A round stage travels in quarters. In each, two bearers meet at a right angle at the stage's centre. This part braces them across the corner and brings their load to a leg. Eight are needed a year.

- Bearers: 40 mm square steel tube. Their inner faces lie 40 mm inside the quarter's two edges, which cross at the stage's centre.
- Position: square to the quarter's diagonal, with its centre line 480 mm from the stage's centre.
- Leg: 40 mm square tube, upright under the middle.
- A third bearer, 40 mm square, butts against the outer side near the middle, 5 degrees off the diagonal.
- Top and bottom must be flush with the bearers, under a flat deck.
- All joints are permanent.
- Load: 600 N down at each end.
- Indoors; lifted and set down at every move.

Flush faces call for a 40 mm member. I use 40 x 40 x 2 tube in S235, which welds to its neighbours, wall to wall.

Both ends are sawn at 45 degrees, to lie flat on the bearers. At 480 mm along the diagonal, the bearers' inner faces are 2 x (480 - 56.6) = 847 mm apart, and that is the length on the centre line. The outer side is 40 mm longer and the inner side 40 mm shorter.

The leg stands under the middle, so each half works as a cantilever: 600 N x 423 mm = 254 N m. At the middle a 5.5 mm hole crosses the top and bottom walls. On that reduced section the stress is about 81 MPa.

The hole is there because the welds close the tube. It lets hot air out during welding.

The model, in build123d:

```python
"""Tie. The origin is one end of its centre line, not the stage's centre; the outer, longer side lies at -y, and z is up."""

import math
from collections import namedtuple
from build123d import *

TUBE, TUBE_WALL = 40, 2
TIE_R = 480
X = Vector(1, 0, 0)
Z = Vector(0, 0, 1)
CUT = Mode.SUBTRACT
Bore = namedtuple("Bore", "at along d depth kind", defaults=["drill"])  # kind: drill, blind, tap, ream or sunk (countersunk)


def tan(angle):
    return math.tan(math.radians(angle))


def outline(points, radius=0, plane=Plane.XY):
    """A closed sketch through points, its corners rounded."""
    with BuildSketch() as sketch:
        with BuildLine():
            Polyline(*points, close=True)
        make_face()
        if radius:
            fillet(sketch.vertices(), radius)
    return plane * sketch.sketch


def drill(bores):
    def tool(b):
        mouth, r = Plane(origin=b.at, z_dir=b.along), b.d / 2
        if b.kind not in ("blind", "sunk"):
            return Solid.make_cylinder(r, b.depth, mouth)
        half = [(r, 0), (r, b.depth), (0, b.depth + 0.6 * r)] if b.kind == "blind" else [(b.d - 0.5, 0), (r, r - 0.5), (r, b.depth), (0, b.depth)]
        return mouth.location * Solid.revolve(outline([(0, 0), *half], plane=Plane.XZ).faces()[0], 360, Axis.Z)

    add([tool(b) for b in bores], mode=CUT)


def tube_section(size, wall):
    with BuildSketch() as tube:
        RectangleRounded(size, size, 1.5 * wall)
        RectangleRounded(size - 2 * wall, size - 2 * wall, 0.5 * wall, mode=CUT)
    return tube.sketch


def square_tube(size, wall, length, mitres=(0, 0), bores=()):
    """Square tube along x from 0, its ends mitred about z."""
    first, last = mitres
    with BuildPart() as tube:
        extrude(Plane.YZ.offset(-size) * tube_section(size, wall), amount=length + 2 * size, dir=X)
        split(bisect_by=Plane((0, 0, 0), z_dir=(1, -tan(first), 0)))
        split(bisect_by=Plane((length, 0, 0), z_dir=(-1, tan(last), 0)))
        if bores:
            drill(bores)
    return tube.part


TIE_L = 2 * (TIE_R - TUBE * math.sqrt(2))
TIE = (TUBE, TUBE_WALL, TIE_L, (45, -45), [Bore((TIE_L / 2, 0, TUBE / 2), -Z, 5.5, TUBE)])

result = square_tube(*TIE)
```
